- A small plastic box with a pneumatic valve sits on the flat side of a robot's plastic cover. This part seals the joint to IP54.
- Datum: the middle of the box; x along its long side.
- The box's rim measures 100 x 80 mm with 10 mm corners and a 3 mm wall.
- A lip of 78 x 108 mm with 6 mm corners, also centred, sticks out past both long sides.
- Five screws pass the lip at (-30, 47), (0, 47), (30, 47), (-30, -47) and (-5, -47).
- Round each screw lies a spacer, 10 mm across and 1 mm thick, between box and cover.
- Hose and wires pass through the middle.
- One per robot, 400 a year.

Both faces are thin plastic, which a hard seal would bow between the screws. Closed-cell foam, 1.5 mm thick and squeezed to the spacers' 1 mm, presses lightly enough, and it is laser-cut from sheet.

The outline joins the two rectangles of rim and lip, so the foam supports the lip over its whole area and not just at the screws. The opening is 88 x 68 mm, which leaves a band 6 mm wide along the short sides. That is twice the box's wall, so the wall still lands on foam when the box is set down a little off.

The five holes are 10 mm and hold the spacers during fitting. Between each hole and the opening there are 8 mm of unbroken foam, so water that creeps in along a screw does not reach the valve.

CAD program (CadQuery, mm):

```python
"""Valve box gasket."""

import cadquery as cq

GASKET = 1.5
PLAIN_WASHER = {4: (4.3, 9, 0.8), 5: (5.3, 10, 1), 6: (6.4, 12, 1.6), 10: (10.5, 20, 2), 16: (17, 30, 3)}  # ISO 7089

VALVE_BOX = dict(size=(100, 80), screws=[(-30, 47), (0, 47), (30, 47), (-30, -47), (-5, -47)])


def block(width, height, radius):
    return cq.Workplane("XY").rect(width, height).extrude(GASKET).edges("|Z").fillet(radius)


width, height = VALVE_BOX["size"]

VALVE_BOX_LIP = block(width - 22, height + 28, 6)

walls = block(width, height, 10)
opening = block(width - 2 * 6, height - 2 * 6, 10 - 6)
holes = cq.Workplane("XY").pushPoints(VALVE_BOX["screws"]).circle(PLAIN_WASHER[5][1] / 2).extrude(GASKET)

result = walls.union(VALVE_BOX_LIP).cut(opening).cut(holes)
```
